Fixed foot of a 1,700 kg robot arm. Datum: its centre at floor level, x forward, z up.

- Floor: M24 threads at x ±243.5, y ±317.3.
- The arm turns on a bought reducer. Its output face lies at z 180, with a 200 mm spigot and 16 M16 threads on a 280 mm circle. Its turning flange, 500 mm across, starts at z 226.
- Loads: 29 kN m tilting, 13 kN m about the vertical.
- A 40 mm pin hangs from the turning part at radius 296, its tip at z 194. It must be stopped at the rear, at up to 44 kN.
- Connector box on a face at x −400: M6 screws at y ±244, z 42 and 152, and an M6 earth screw at y 0, z 147. Seven lines of up to 22 mm run from it to the centre and rise through a sleeve with a 100 mm spigot, seated from below at z 140.
- Reducer oil must drain to the side.
- Craned by this part. 1,000 a year.

The part is large, hollow and stiff, so it is sand-cast in ductile iron, upside down round one core that forms the room and a 260 × 72 mm cable tunnel.

The tunnel's roof, at z 120, lies higher than the body's top at z 114. With an open valley between the neck and the rear block, the tunnel would break through near x −288, from y ±70 to ±98, in a slit up to 8 mm wide that lets dirt and water fall on the cables. So the valley is filled up to z 130 between the ribs, which leaves 10 mm of iron over the tunnel.

The roof is 40 mm thick between the screw face and the reducer's face. An M16 × 60 from below then has 20 mm of thread in the reducer. Twenty-four ribs lead the load from the neck to the body.

Only four pads touch the floor; the rest stays 12 mm clear and needs no milling. Tilting straight ahead pulls each rear bolt with about 29 / (2 × 0.487) = 30 kN, which M24 carries easily.

The rear lug rises to z 248 and overlaps the pin by 54 mm. Above the ribs it stands free for 74 mm and is 44 mm wide and 83 mm deep, so 44 kN bends it with about 120 MPa.

An 18 mm way at z 157 takes the oil to a plug in the side. Four M20 threads take lifting eyes.

The model, in CadQuery:

```python
"""Base."""

from math import acos, atan2, cos, degrees, radians, sin, tan
import cadquery as cq


def polar(r, angle, centre=(0, 0)):
    return centre[0] + r * cos(radians(angle)), centre[1] + r * sin(radians(angle))


def ring(d, count):
    """A bolt circle; it straddles the axes."""
    return [polar(d / 2, 180 / count + k * 360 / count) for k in range(count)]


def four(u, v, centre=(0, 0), *corner):
    return [(centre[0] + a * u, centre[1] + b * v, *corner) for a, b in ((1, 1), (-1, 1), (-1, -1), (1, -1))]


def mirrored(half):
    return [*half, *((u, -v, *corner) for u, v, *corner in half[::-1])]


def quartered(quarter):
    return mirrored([*quarter, *((-u, v, *corner) for u, v, *corner in quarter[::-1])])


STOCK = 3
DRAFT = 2
DRAIN_PLUG = (20, 10)  # DIN 906
DRAIN_PITCH = 1.5
PLUG_BOSS = 36  # sizes the boss round the drain plug
REDUCER_SCREWS = ring(280, 16)
REDUCER_SPIGOT = 200
PAD_HEIGHT = 12
BASE_FEET = quartered([(335, 120, 20), (386, 190, 30), (386, 352, 40), (296, 425, 40), (212, 425, 30), (135, 328, 20)])
FOOT_TOP = 42
BASE_BODY = quartered([(340, 150, 30), (150, 340, 30)])
BODY_TOP = 114
FOOT_RIBS = [(150, 318, 51, 122), (322, 140, 52, 88)]  # root, direction, length
BASE_NECK = [(0, 100), (304, 100), (300, 122, 8), (262, 172, 6), (254, 176, 3), (252, 222, 2), (243, 222, 2), (241, 183, 4), (0, 183)]
CROWN_RIBS = 24
CROWN_RIB = ((240, 328, 40, 108), (240, 311, 30, 174))  # from, to, width, height
BASE_BACK = -400
BACK_BLOCK = ((-406, -225, 524, PAD_HEIGHT), (-402.5, -338, 510, 194))
VALLEY_FILL = (50, 230, -285)  # between the neck and that block, over the tunnel; its ends lie inside two ribs
VALLEY_FILL_TOP = 130
STOP_LUG = ((-346, -258, 48, 110), (-340, -262, 40, 248))
BASE_ROOF = 140
BASE_ROOM = [(0, -30), (302, -30), (298, 88, 25), (212, BASE_ROOF - STOCK, 20), (47, BASE_ROOF - STOCK), (47, 215), (0, 215)]
TUNNEL = four(130, 36, (0, 84), 20)
TUNNEL_MOUTH = four(208, 44, (0, 90), 20)
ANCHORS = four(*polar(400, 52.5))  # M24 floor bolts on an 800 mm circle
EYES = four(346, 318)
EYE_THREAD = (20, 2.5, 30)  # DIN 580 M20: size, pitch and length
CENTRE_MARKS = mirrored([(0, 340)])
WAIST_LEVEL = 180
WAIST_DRAIN = (288, 157)  # the face of its boss, and its height
WAIST_SUMP = 74  # from axis 1 to the hole under the reducer's spigot
DRAIN_WAY = 18
SLEEVE_SCREWS = ring(124, 4)
BOX_LEVELS = (10, 184)
BOX_MIDDLE = (0, sum(BOX_LEVELS) / 2)
BOX_FRONT_SCREWS = four(244, 55, BOX_MIDDLE)
EARTH_SCREW = [(0, 147)]
WAYS = {"-X": (-1, 0, 0), "+Y": (0, 1, 0), "+Z": (0, 0, 1), "-Z": (0, 0, -1)}
DRILL_POINT = 0.3  # height of a 118 degree point, in diameters


def facing(way, level, at):
    """The plane that looks toward way; at holds the other two coordinates, in the order x, y, z."""
    k = "XYZ".index(way[1])
    return cq.Plane((*at[:k], level, *at[k:]), (0, 1, 0) if way[1] == "X" else (1, 0, 0), WAYS[way])


def outline(points, plane="XY", level=0):
    """A closed profile; the third number of a point is the radius of its corner."""
    profile = cq.Workplane(plane).workplane(offset=level)
    for k, corner in enumerate(points):
        p, size = cq.Vector(*corner[:2]), corner[2] if len(corner) > 2 else 0
        path = [p]
        if size:
            a = (cq.Vector(*points[k - 1][:2]) - p).normalized()
            b = (cq.Vector(*points[(k + 1) % len(points)][:2]) - p).normalized()
            half = acos(a.dot(b)) / 2
            path = [p + a * (size / tan(half)), p + (a + b).normalized() * (size / sin(half) - size), p + b * (size / tan(half))]
        start, *arc = [(q.x, q.y) for q in path]
        profile = profile.lineTo(*start) if k else profile.moveTo(*start)
        if arc:
            profile = profile.threePointArc(*arc)
    return profile.close()


def rounds(d, at, start, end):
    """Upright cylinders from start to end."""
    return cq.Workplane("XY", origin=(0, 0, start)).pushPoints(at).circle(d / 2).extrude(end - start)


def wedge(sections, corner):
    """A drafted rib or block between two sections (from, to, width, height), with rounded edges."""
    low, high = (four((b - a) / 2, width / 2, ((a + b) / 2, 0), z) for a, b, width, z in sections)
    sides = [[low[k - 1], low[k], high[k], high[k - 1]] for k in range(4)]
    faces = [
        cq.Face.makeFromWires(cq.Wire.makePolygon([cq.Vector(*p) for p in points], close=True))
        for points in (low[::-1], high, *sides)
    ]
    block = cq.Solid.makeSolid(cq.Shell.makeShell(faces))
    return cq.Workplane(obj=block).edges("not #Z").fillet(corner)


def holes(way, level, at, d, depth, pitch=0):
    """Drilled holes that enter at level; with a pitch they are tapped, and the drill goes past the thread."""
    r, core, deep = d / 2, d / 2, depth
    step = []
    if pitch:
        core, deep = round(d - pitch + 0.01, 1) / 2, depth + 3 * pitch
        step = [(core, -depth), (r, -depth)]
    profile = [(0, -deep - 2 * core * DRILL_POINT), (core, -deep), *step, (r, 1), (0, 1)]
    drill = cq.Workplane("XZ").polyline(profile).close().revolve(360, (0, 0), (0, 1)).val()
    return cq.Workplane("XY").newObject([drill.moved(cq.Location(facing(way, level, spot))) for spot in at])


def base_skin():
    base = outline(BASE_FEET, level=PAD_HEIGHT).extrude(FOOT_TOP - PAD_HEIGHT, taper=DRAFT).faces(">Z").edges().fillet(6)
    base = base.union(
        outline(BASE_BODY, level=PAD_HEIGHT).extrude(BODY_TOP - PAD_HEIGHT, taper=DRAFT).faces(">Z").edges().fillet(10)
    )

    # floor pads round the anchors
    height = PAD_HEIGHT + STOCK
    pad = cq.Solid.makeCone(48 - height * tan(radians(10)), 48, height, cq.Vector(0, 0, -STOCK), cq.Vector(0, 0, 1))
    base = base.union(cq.Workplane("XY").pushPoints(ANCHORS).eachpoint(lambda loc: pad.moved(loc)))

    base = base.union(outline(BASE_NECK, "XZ").revolve(360, (0, 0), (0, 1)))

    for x, y, angle, length in FOOT_RIBS:
        rib = wedge(((-30, length, 32, FOOT_TOP - 8), (-26, 14, 24, BODY_TOP - 2)), 8)
        for a, b in four(1, 1):
            turn = degrees(atan2(b * sin(radians(angle)), a * cos(radians(angle))))
            base = base.union(rib.rotate((0, 0, 0), (0, 0, 1), turn).translate((a * x, b * y, 0)))

    base = base.union(wedge(BACK_BLOCK, 3)).union(wedge(STOP_LUG, 6))

    length, width, x = VALLEY_FILL
    base = base.union(
        cq.Workplane("XY", origin=(x, 0, BODY_TOP - 2))
        .box(length, width, VALLEY_FILL_TOP - BODY_TOP + 2, centered=(True, True, False))
    )

    crown_rib = wedge(CROWN_RIB, 6).val()
    base = base.union(
        cq.Workplane("XY")
        .polarArray(0, 180 / CROWN_RIBS, 360, CROWN_RIBS)
        .eachpoint(lambda loc: crown_rib.moved(loc))
    )

    # boss of the drain plug
    boss = four(PLUG_BOSS / 2 - 2, PLUG_BOSS, (0, WAIST_DRAIN[0] - PLUG_BOSS + 1), 4)
    return base.union(outline(boss, level=BODY_TOP - 2).extrude(CROWN_RIB[1][3] - BODY_TOP, taper=1.3))


def base_room():
    return (
        outline(BASE_ROOM, "XZ").revolve(360, (0, 0), (0, 1))
        .union(outline(TUNNEL, "YZ", -150).extrude(BASE_BACK + 150))
        .union(outline(TUNNEL_MOUTH, "YZ", BASE_BACK - 12).extrude(-322 - BASE_BACK + 12).faces(">X").edges().fillet(12))
    )


blank = base_skin().cut(base_room())

# screw face, sleeve bore, reducer pilot and reducer face, from below
pilot_floor = WAIST_LEVEL - 6
spigot = REDUCER_SPIGOT / 2
well = (
    cq.Workplane("XZ")
    .polyline([
        (0, BASE_ROOF - 6), (160, BASE_ROOF - 6), (160, BASE_ROOF),
        (50, BASE_ROOF), (50, pilot_floor - 1), (51, pilot_floor),
        (spigot, pilot_floor), (spigot, WAIST_LEVEL - 1), (spigot + 1, WAIST_LEVEL),
        (210, WAIST_LEVEL), (210, WAIST_LEVEL + 6), (0, WAIST_LEVEL + 6),
    ])
    .close()
    .revolve(360, (0, 0), (0, 1))
)

# faces and seats
piece = (
    blank
    .cut(cq.Workplane("XY").pushPoints(ANCHORS).rect(110, 110).extrude(-8))  # floor pads
    .cut(rounds(30, ANCHORS, 0, FOOT_TOP + 0.5))  # anchor holes
    .cut(rounds(12, CENTRE_MARKS, PAD_HEIGHT, PAD_HEIGHT + 10))  # centre marks
    .cut(well)
    .cut(rounds(56, ANCHORS, FOOT_TOP - 2, FOOT_TOP + 2))  # anchor seats
    .cut(rounds(44, EYES, FOOT_TOP - 2, FOOT_TOP + 2))  # eye seats
    .cut(cq.Workplane("XY", origin=(BASE_BACK - 6, 0, 100)).box(12, 540, 200))  # box face
)

# holes
drain_face, drain_height = WAIST_DRAIN
piece = (
    piece
    .cut(holes("+Z", FOOT_TOP, four(364, 280), 6.6, 34))  # for the screws that hold the casting on the machine
    .cut(holes("+Z", WAIST_LEVEL, REDUCER_SCREWS, 17.5, 44))  # reducer screws
    .cut(holes("+Z", FOOT_TOP - 2, EYES, EYE_THREAD[0], 34, EYE_THREAD[1]))  # eye bolts
    .cut(holes("-Z", BASE_ROOF, SLEEVE_SCREWS, 6, 15, 1))  # sleeve screws
    .cut(holes("-X", BASE_BACK, BOX_FRONT_SCREWS + EARTH_SCREW, 6, 16, 1))  # box screws
    .cut(holes("+Y", 262, [(0, WAIST_LEVEL)], 14, 32))  # drain of the reducer's well
    .cut(holes("+Z", pilot_floor, [(0, WAIST_SUMP)], DRAIN_WAY - 2, pilot_floor - drain_height))  # sump
    .cut(holes("+Y", drain_face, [(0, drain_height)], DRAIN_PLUG[0], DRAIN_PLUG[1] + 5, DRAIN_PITCH))  # drain plug
    .cut(holes("+Y", drain_face, [(0, drain_height)], DRAIN_WAY, drain_face - WAIST_SUMP + 2))  # drain way
)

result = piece
```
